An oil lamp levels itself by hanging from pivots, and it does so least well when its font is empty. Added mass, as low as possible in the font, improves that.
- Add at least 70 g.
- It lies in the middle of a brass bowl whose inside bottom is a sphere of 37.4 mm radius, out to 28 mm from the centre.
- It goes in through the open top of the bowl, 103 mm wide, before the lid is fitted.
- The wick's end can come down to within 12 mm of the bottom; stay below that.
- It must never shift or rattle, and stands in kerosene for life.
- Nobody sees it. 10,000 are needed a year.

Mass is all that counts here, so I make it a solid steel button: 40 mm across and 11 mm high, about 10.2 cm³ × 7.85 = 80 g. It stays below the wick's end.

Its underside is a sphere of 37.3 mm radius, 0.1 mm less than the bowl's. It therefore beds on the bottom over its whole width, as low as it can lie, with an even film for solder. Soldering stops any rattle, and kerosene doesn't attack it.

C10C cold-heading steel is formed from a slug in one blow. The shape suits that: no undercut, a flat top, and 1.5 mm rounds at the rim. An 8 µm coat of tin lets the solder wet the steel.

The part in FreeCAD (millimetres):

```python
"""Weight. Ballast that lies in the bottom of the bowl."""

import FreeCAD as App
import Part
from FreeCAD import Vector

FONT_T = 0.6
GAP = 0.1
BOWL_TIP_R = 38
WEIGHT_D, WEIGHT_H, WEIGHT_ROUND = 40, 11, 1.5

seat_r = BOWL_TIP_R - FONT_T - GAP
seat = Part.makeSphere(seat_r, Vector(0, 0, seat_r))

weight = Part.makeCylinder(WEIGHT_D / 2, WEIGHT_H).common(seat)
wall = next(f for f in weight.Faces if isinstance(f.Surface, Part.Cylinder))
rims = [e for e in wall.Edges if isinstance(e.Curve, Part.Circle)]
weight = weight.makeFillet(WEIGHT_ROUND, rims)

result = weight
Part.show(result)
```
